You are designing the rear half of a lathe chuck body. Measure from its rear face, z = 0, plus toward the work.

Spindle: taper 63.513 mm at z 0, 7°7'30" a side, 11 long, on a 117 mm flange. Three studs at 165° + 120°n on an 82.55 circle: 15.875 body sunk up to 6.5, M10 × 1 tip up to 20.5 deep; beside each, 11.5 further out, an M6 × 10 lock screw with its head below the face.

Front half: rim at z 21, recess 129 H6 × 6, hub end 72 across at z 29. M6 screws on radius 31 at 52° + 90°n, tips at z 19; M8 threads on radius 71 at 165° + 60°n. A scroll, bore 72, rests at z 32.5 inside radius 45.

Two pinions, axes z 21 at 135° and 315°: bush 14.04 at radius 36–44, teeth 29.75 to 62.5, sleeve 34.035 at 65–78, rings 38 × 3.1 at 70.

Pass 35 mm bar. 3,000 yearly.

This piece centres the front half and the scroll's thrust face on the spindle, so taper and rear face are ground together, and rim face, hub seat, thrust ring and spigot in one further holding. The taper socket is 13 mm deep with a relief at its floor, so the 11 mm nose seats on taper and flange and never bottoms.

The spigot is 128.99 mm, with a relieved root. The thrust ring is 73 to 89 mm across, just inside the scroll's teeth.

Each pinion has a stepped radial seat: 14 mm for the bush, 31 mm round the teeth, half of 34 mm for the sleeve, and a 3.2 mm groove for the locking rings. The 31 mm pocket leaves 5.5 mm of steel to the rear face, and the ring groove only 1.8 mm.

C45, drop forged and turned, saves cutting the stepped shape from solid. The 34 mm seats are ground with the front half screwed on, so the two stay a pair.

CAD program (build123d, mm):

```python
"""Back body.

z = 0 is the front face of the whole chuck, and plus points toward the work: the rear face lies at z = -66, so add 66 for heights from it.
"""

from math import cos, radians, sin, tan
from build123d import *

LOCATE = 0.01  # the spigot in its recess
EDGE = 0.5  # broken edges
BODY_R = 80
BORE_R = 21
SEAM_Z = -45  # the joint of the two bodies, and the height of the pinions' axis
BACK_Z = -66
BACK_CHAMFER = 1
HUB_R = 36  # the scroll's journal
HUB_Z = -37
SPIGOT_R, SPIGOT_Z = 64.5, -40  # centres the two bodies on each other
SPIGOT_RELIEF_W, SPIGOT_RELIEF_R = 1.5, SPIGOT_R - 0.5
THRUST_R = 44.5  # the ring that backs the scroll
THRUST_Z = -33.5
HUB_ROOM_R = HUB_R + 0.5
JAWS = 4
M6_CLEAR, M6_CBORE = 6.6, 11
M8_CLEAR, M8_CBORE = 9, 14
FACE_SCREW_R, FACE_SCREW_ANGLE, FACE_SCREW_SINK = 31, 52, 7
FACE_SCREW_LENGTH = 40
REAR_SCREWS = 6
REAR_SCREW_R = 71
REAR_SCREW_SINK = 8.5
LOCK_SCREW_LENGTH, LOCK_SCREW_LEAD = 10, 2  # the lead clears the thread's run-out under the head
PITCH_OF = {6: 1, 8: 1.25, 10: 1}  # M6, M8, M10 x 1
TAP_PAST, DRILL_PAST = 1.6, 3.2  # pitches of full thread and of full hole beyond a screw's tip
DRILL_POINT = 118
TAPER_R, TAPER_SLOPE, TAPER_DEPTH = 63.513 / 2, 1 / 8, 13  # 1 in 4 on the diameter
TAPER_RELIEF_W, TAPER_RELIEF_R = 2, 31
STUDS = 3
STUD_CIRCLE_R = 82.55 / 2
STUD_THREAD = 10
STUD_HOLE_D, STUD_SINK = 16.5, 6.5
STUD_THREAD_LENGTH = 14
LOCK_OFFSET = 11.5
PINIONS, PINION_ANGLE = 2, 135
HEAD_BOTTOM = 65
BUSH_D = 14
BUSH_LENGTH = 8
POCKET_D, POCKET_END = 31, 44
PILOT_END = POCKET_END - BUSH_LENGTH
PILOT_HOLE_END = PILOT_END - 0.6
SEAT_D = 34  # finished with both bodies screwed together
RING_Z = 70
RING_D = 38
RING_SLOT_W = 3.2
RING_ROOM = 0.2
ON_FLOOR = (Align.CENTER, Align.CENTER, Align.MIN)
PINION_ANGLES = [PINION_ANGLE + 360 * k / PINIONS for k in range(PINIONS)]
REAR_SCREW_ANGLE = STUD_ANGLE = PINION_ANGLE + 30  # as far from both pinions as they can be
LOCK_SCREW_R = STUD_CIRCLE_R + LOCK_OFFSET
FACE_SCREW_TIP = -FACE_SCREW_SINK - FACE_SCREW_LENGTH
LOCK_SCREW_TIP = BACK_Z + STUD_SINK + LOCK_SCREW_LENGTH
STUD_TIP = BACK_Z + STUD_SINK + STUD_THREAD_LENGTH  # when it is screwed right in


def polar(r, angle):
    return r * cos(radians(angle)), r * sin(radians(angle))


def pinion_plane(angle):
    """z along the pinion, x toward the chuck's face."""
    return Plane((0, 0, SEAM_Z), x_dir=(0, 0, 1), z_dir=(*polar(1, angle), 0))


def point_length(d):
    return d / 2 / tan(radians(DRILL_POINT / 2))


def turned(outline):
    """A body of revolution about z, from its (r, z) corners."""
    with BuildPart() as body:
        with BuildSketch(Plane.XZ):
            Polygon(*outline, align=None)
        revolve(axis=Axis.Z)
    return body.part


def drilled(d, depth):
    """A blind hole with the drill's point, going down from z = 0."""
    return turned([(0, 0), (0, -depth - point_length(d)), (d / 2, -depth), (d / 2, 0)])


def thread_depth(d, screwed_in):
    return screwed_in + TAP_PAST * PITCH_OF[d]


def core_depth(d, screwed_in):
    return screwed_in + DRILL_PAST * PITCH_OF[d]


def tapped(d, screwed_in):
    """A blind thread with its core hole, for a screw that goes in so far below z = 0."""
    core, thread, hole = d - PITCH_OF[d], thread_depth(d, screwed_in), core_depth(d, screwed_in)
    return turned([(0, 0), (0, -hole - point_length(core)), (core / 2, -hole), (core / 2, -thread), (d / 2, -thread), (d / 2, 0)])


def taper_radius(z):
    return TAPER_R - TAPER_SLOPE * (z - BACK_Z)


spigot, floor = SPIGOT_R - LOCATE / 2, BACK_Z + TAPER_DEPTH
relief = floor - TAPER_RELIEF_W
with BuildPart() as body:
    add(turned([
        (BORE_R + EDGE, HUB_Z), (BORE_R, HUB_Z - EDGE), (BORE_R, floor + EDGE), (BORE_R + EDGE, floor),
        (TAPER_RELIEF_R, floor), (TAPER_RELIEF_R, relief), (taper_radius(relief), relief),
        (taper_radius(BACK_Z + EDGE), BACK_Z + EDGE), (TAPER_R + EDGE, BACK_Z),
        (BODY_R - BACK_CHAMFER, BACK_Z), (BODY_R, BACK_Z + BACK_CHAMFER), (BODY_R, SEAM_Z - EDGE), (BODY_R - EDGE, SEAM_Z),
        (SPIGOT_RELIEF_R, SEAM_Z), (SPIGOT_RELIEF_R, SEAM_Z + SPIGOT_RELIEF_W), (spigot, SEAM_Z + SPIGOT_RELIEF_W),
        (spigot, SPIGOT_Z - EDGE), (spigot - EDGE, SPIGOT_Z), (THRUST_R, SPIGOT_Z),
        (THRUST_R, THRUST_Z), (HUB_ROOM_R, THRUST_Z), (HUB_ROOM_R, HUB_Z)]))
    # Each pinion: half seat for the sleeve, groove for a half ring, pocket for the teeth, seat for the bush
    for angle in PINION_ANGLES:
        for d, end in ((SEAT_D, HEAD_BOTTOM), (POCKET_D, POCKET_END), (BUSH_D, PILOT_HOLE_END)):
            with Locations(pinion_plane(angle).offset(end)):
                Cylinder(d / 2, BODY_R, align=ON_FLOOR, mode=Mode.SUBTRACT)
        with Locations(pinion_plane(angle).offset(RING_Z)):
            Cylinder(RING_D / 2 + RING_ROOM, RING_SLOT_W, mode=Mode.SUBTRACT)
    # Threads for the face screws
    with Locations(Pos(0, 0, HUB_Z)), PolarLocations(FACE_SCREW_R, JAWS, FACE_SCREW_ANGLE):
        add(tapped(6, HUB_Z - FACE_SCREW_TIP), mode=Mode.SUBTRACT)
    # From behind: rear screws, studs and their lock screws
    behind = Rot(180, 0, 0)
    with Locations(Pos(0, 0, BACK_Z)):
        with PolarLocations(REAR_SCREW_R, REAR_SCREWS, REAR_SCREW_ANGLE), Locations(behind):
            CounterBoreHole(M8_CLEAR / 2, M8_CBORE / 2, REAR_SCREW_SINK)
        with PolarLocations(STUD_CIRCLE_R, STUDS, STUD_ANGLE):
            Cylinder(STUD_HOLE_D / 2, STUD_SINK, align=ON_FLOOR, mode=Mode.SUBTRACT)
            add(behind * tapped(STUD_THREAD, STUD_TIP - BACK_Z), mode=Mode.SUBTRACT)
        with PolarLocations(LOCK_SCREW_R, STUDS, STUD_ANGLE):
            Cylinder(M6_CBORE / 2, STUD_SINK, align=ON_FLOOR, mode=Mode.SUBTRACT)
            add(behind * drilled(M6_CLEAR, STUD_SINK + LOCK_SCREW_LEAD), mode=Mode.SUBTRACT)
            add(behind * tapped(6, LOCK_SCREW_TIP - BACK_Z), mode=Mode.SUBTRACT)

result = body.part
```
